A road wheel on our tracked carrier is a pair of plastic discs, and this part joins them and turns on a fixed 20 mm axle.

From the wheel's mid-plane: each disc is 20 mm thick and its outer face is at 32. The discs have a 52.2 mm bore and four 6.6 mm holes on a 72 mm circle. Two sealed bearings, 20 × 42 × 12, have their outer faces at 32 as well, and outside each comes a 42 mm shaft seal 7 wide. The plates that hold the axle are at ±44.5.

If the vehicle balances on a ridge, one wheel can carry 3.8 kN. Light weight helps, since there are eight per vehicle and 1,600 a year. Mud, water, stones.

Aluminium 6061-T6 turned from bar keeps eight of these light, and the load is modest: 3.8 kN on two bearings presses their seats with about 4 MPa.

A central flange, 88 across and 24 thick, fills the space between the discs, and four through-bolts clamp all three. The 52 mm barrel centres the discs and runs out to ±40. That covers bearing and seal with a 5 mm wall and leaves 4.5 mm to the axle's plates.

Each end is bored to 41.98 mm, 20 deep, for bearing and seal together. The outer rings turn under a load that stands still, so they would creep in a loose seat; hence the press fit. The bore between them drops to 36 mm, which gives a 3 mm shoulder at ±20. The hub is anodised with its seats masked.

CAD program (build123d, mm):

```python
"""Wheel hub."""

import math
from build123d import *

WHEEL_V = 32
DISC_T = 20
HUB_D, HUB_FLANGE, WHEEL_BOLT_CIRCLE = 52, 88, 72
BEARING_D = 42
BEARING_W = 12
HUB_V = 40


def polar(radius, degrees, centre=(0, 0)):
    return centre[0] + radius * math.cos(math.radians(degrees)), centre[1] + radius * math.sin(math.radians(degrees))


def ring_of(circle, count, start=0, centre=(0, 0)):
    return [polar(circle / 2, start + 360 * k / count, centre) for k in range(count)]


PLANES = {"X": (Plane.YZ, 1), "Y": (Plane.XZ, -1), "Z": (Plane.XY, 1)}


def outline(points):
    """A face through the corners (u, v) or (u, v, radius)."""
    corners, turns, edges = [Vector(*p[:2]) for p in points], [], []
    for k, (point, here) in enumerate(zip(points, corners)):
        if len(point) < 3 or not point[2]:
            turns.append((here, None, here))
            continue
        a, b = (corners[k - 1] - here).normalized(), (corners[(k + 1) % len(points)] - here).normalized()
        half = math.acos(a.dot(b)) / 2
        leg = point[2] / math.tan(half)
        turns.append((here + a * leg, here + (a + b).normalized() * point[2] * (1 / math.sin(half) - 1), here + b * leg))
    for (start, middle, end), following in zip(turns, turns[1:] + turns[:1]):
        if middle is not None:
            edges.append(Edge.make_three_point_arc(start, middle, end))
        if (following[0] - end).length > 1e-6:
            edges.append(Edge.make_line(end, following[0]))
    return Face(Wire(edges))


def bosses(across, spots, d, start, end, mode=Mode.ADD):
    plane, way = PLANES[across]
    with BuildSketch(plane.offset(way * start)) as circles:
        with Locations(*spots):
            Circle(d / 2)
    extrude(circles.sketch, amount=end - start, dir=plane.z_dir * way, mode=mode)


def holes(across, spots, d, start, end):
    bosses(across, spots, d, start, end, Mode.SUBTRACT)


def turned(points, mode=Mode.ADD):
    """Revolves a half section, given as (diameter, z), about Z."""
    with BuildSketch(Plane.XZ) as section:
        add(outline([(p[0] / 2, *p[1:]) for p in points]))
    revolve(section.sketch, axis=Axis.Z, mode=mode)


HUB_SEAT, HUB_BORE, HUB_FLANGE_V = BEARING_D - 0.02, 36, WHEEL_V - DISC_T  # seat N7; shoulders and axle locate the bearings both ways
WHEEL_BOLTS, WHEEL_HOLE = ring_of(WHEEL_BOLT_CIRCLE, 4, 45), 6.6

half = [(HUB_FLANGE, HUB_FLANGE_V), (HUB_D, HUB_FLANGE_V), (HUB_D, HUB_V - 1), (HUB_D - 2, HUB_V), (HUB_SEAT + 1, HUB_V),
        (HUB_SEAT, HUB_V - 0.5), (HUB_SEAT, WHEEL_V - BEARING_W), (HUB_BORE, WHEEL_V - BEARING_W)]
with BuildPart() as piece:
    turned(half + [(d, -z) for d, z in reversed(half)])
    holes("Z", WHEEL_BOLTS, WHEEL_HOLE, -WHEEL_V, WHEEL_V)

result = piece.part
```
